- Ties the feet of two legs together along the front or rear of a floor-standing cabinet.
- Datum: the floor, and the middle between the legs.
- The legs are folded angles. Their side faces are 914 mm apart inside. This part lies against the inside of their front faces, held by one M6 bolt per leg, 18 mm above the floor and 441 mm from the middle.
- Near each end a cross tie comes in at right angles. Its underside is 2 mm above the floor, and it ends 4 mm from the leg's front face.
- Dragging the loaded cabinet can push or pull about 250 N along the part.
- Workshop floor, sometimes damp.
- Two per cabinet: 4,000 a year. The buyer fits it with hand tools.

The push decides the section. A flat 36 × 2 mm strip would do in tension, but over 882 mm between bolts it buckles at π² × 210,000 × 24/882² = 64 N, well under 250 N. Folded into a 36 × 36 × 2 mm angle, the same gauge is stiff in both directions.

One leg of the angle stands against the cabinet's legs and takes the bolts. The other lies flat on the floor, pointing inward. At 2 mm thick it slips just under the cross ties.

The bar is 910 mm long, which leaves 2 mm at each end inside the legs. Each end has one 6.6 mm hole, 18 mm up and 14 mm from the end; the clearance lets the buyer start both bolts before tightening. It is S235, laser-cut, folded once and powder-coated against damp.

CAD program (CadQuery, mm):

```python
"""Long support."""

import cadquery as cq

T_HEAVY = 2
M6_HOLE = 6.6
WIDTH = 914
ANGLE = 36

length = WIDTH - 2 * T_HEAVY
hole = M6_HOLE
size = ANGLE
bolt_y = WIDTH / 2 + T_HEAVY - ANGLE / 2

# Bent angle bar, along y
bar = (
    cq.Workplane("XZ")
    .polyline([(0, 0), (size, 0), (size, T_HEAVY), (T_HEAVY, T_HEAVY), (T_HEAVY, size), (0, size)])
    .close()
    .extrude(length / 2, both=True)
)
bar = bar.edges(cq.selectors.NearestToPointSelector((0, 0, 0))).fillet(2 * T_HEAVY)
bar = bar.edges(cq.selectors.NearestToPointSelector((T_HEAVY, 0, T_HEAVY))).fillet(T_HEAVY)

# Foot bolt holes in the upright flange
bolts = (
    cq.Workplane("YZ", origin=(-1, 0, 0))
    .pushPoints([(-bolt_y, size / 2), (bolt_y, size / 2)])
    .circle(hole / 2)
    .extrude(T_HEAVY + 2)
)

result = bar.cut(bolts)
```
